Please design the piece that couples two open frames end to end in a child's crane tower, without loose pins. Six go into each kit, 120,000 a year.

Take the midpoint between the frames as datum. Their end faces are 8.2 mm apart. Each has holes at ±8 mm from the centre line: 4.9 mm bore, 7.8 mm through, with a counterbore 6.2 mm wide and 0.8 mm deep at both ends.

At the jib's root the same piece couples a frame to an adapter with the same holes. There two 4.92 mm pins also cross it at ±8 mm, square to the coupling direction, through a thickness of 7.8 mm.

If the crane's hook snags, a column sees 0.28 N m of bending at this joint. It must go together and come apart by hand, many times.

Four holes to fill and repeated snapping call for split studs moulded on a small block, in acetal, which bends and slides without wearing quickly.

The block is 23.8 x 7.8 x 7.8 mm and leaves 0.2 mm to each frame. Two studs stand on each side at ±8 mm. A stud has a 5.9 mm collar that sits in the counterbore, a 4.92 mm shank and a 5.5 mm barb. The barb must shrink 0.6 mm to pass the bore, and the 1.2 mm slit allows that. Ramps on both sides of the barb let a child pull it out again.

Bending of 0.28 N m over studs 16 mm apart pulls one with 17.5 N. Its hold is to be tested.

Pin holes cross the block at ±8 mm for the jib root. A third hole runs through the middle, parallel to the studs. Injection moulding needs two plates and two slides that meet in that middle hole.

The part in CadQuery (millimetres):

```python
"""H connector."""

import math
import cadquery as cq

M = 8  # hole pitch
BEAM_T = 7.8
HOLE = 4.9
CBORE, CBORE_H = 6.2, 0.8
POCKET_L, HOLE_RING = 2.8, 6.9
DRAFT = 0.6
LEAN = math.tan(math.radians(DRAFT))
PLAY = 0.1  # a stud ends this far short of the pitch
PIN_D = HOLE + 0.02
COLLAR = 5.9
BARB = 5.5
PIN_TIP = 4.7
SLIT_W, SLIT_L = 1.2, 6.8


def pin_hole():
    """The kit's pin hole along z, counterbored at both ends for collars and barbs."""
    land = BEAM_T / 2 - CBORE_H
    half = [(HOLE / 2 + land * LEAN, land), (CBORE / 2, land), (CBORE / 2 + LEAN, land + 1), (0, land + 1)]
    outline = [(r, -z) for r, z in reversed(half)] + [(HOLE / 2, 0)] + half
    return cq.Workplane("XZ").polyline(outline).close().revolve(360, (0, 0, 0), (0, 1, 0))


def half_pocket(reach=0.6, width=4.6, depth=2.6):
    """The coring beside a hole at x = -M/2; its short reach stops it before a hole that crosses."""
    floor = cq.Workplane("XY", origin=(0, 0, -BEAM_T / 2))
    profile = (
        cq.Sketch()
        .push([((reach - POCKET_L / 2) / 2, 0)])
        .rect(POCKET_L / 2 + reach, width)
        .reset()
        .push([(-M / 2, 0)])
        .circle(HOLE_RING / 2, mode="s")
        .reset()
    )
    deep = floor.placeSketch(profile).extrude(depth, taper=DRAFT)
    shallow = (
        floor.center((reach - M / 2) / 2, 0)
        .rect(M / 2 + reach, width)
        .extrude(CBORE_H, taper=DRAFT)
    )
    return deep.union(shallow).mirror("XY", union=True)


def split_end(start):
    """Outline (x, radius) of a pin's length that begins at x = start and ends in a barb, with a ramp each way."""
    shoulder = start + M - CBORE_H - PLAY
    return [(shoulder, PIN_D / 2), (shoulder + 0.3, BARB / 2), (shoulder + 0.35, BARB / 2), (start + M - PLAY, PIN_TIP / 2)]


def slit():
    """What a pin that ends at x = 0 loses: the slit, and the barb's flanks, so that the barb passes its hole as the slit shuts."""
    flanks = cq.Workplane("YZ").circle(BARB).slot2D(BARB + 0.1, PIN_D + 0.06).extrude(-2)
    gap = cq.Workplane("XY").slot2D(2 * SLIT_L, SLIT_W).extrude(M, both=True)
    return flanks.union(gap)


def stud():
    """A split pin that is moulded on a connector; it leaves the body at x = 0."""
    outline = [(-0.4, 0), (-0.4, COLLAR / 2), (CBORE_H, COLLAR / 2), (CBORE_H, PIN_D / 2), *split_end(0), (M - PLAY, 0)]
    pin = cq.Workplane("XY").polyline(outline).close().revolve(360, (0, 0, 0), (1, 0, 0))
    return pin.cut(slit().translate((M, 0, 0)))


outline = cq.Sketch().rect(2 * M + BEAM_T, BEAM_T).vertices().fillet(2.5).reset()
body = cq.Workplane("XY").placeSketch(outline).extrude(BEAM_T / 2, both=True, taper=DRAFT)

pin = stud()
for x in (-M, M):
    for y, turn in ((M / 2, 90), (-M / 2, -90)):
        body = body.union(pin.rotate((0, 0, 0), (0, 0, 1), turn).translate((x, y, 0)))

hole = pin_hole()
for x in (-M, M):
    body = body.cut(hole.translate((x, 0, 0)))
body = body.cut(hole.rotate((0, 0, 0), (1, 0, 0), 90))

room = half_pocket().translate((-M / 2, 0, 0))
body = body.cut(room).cut(room.rotate((0, 0, 0), (0, 0, 1), 180))

result = body
```
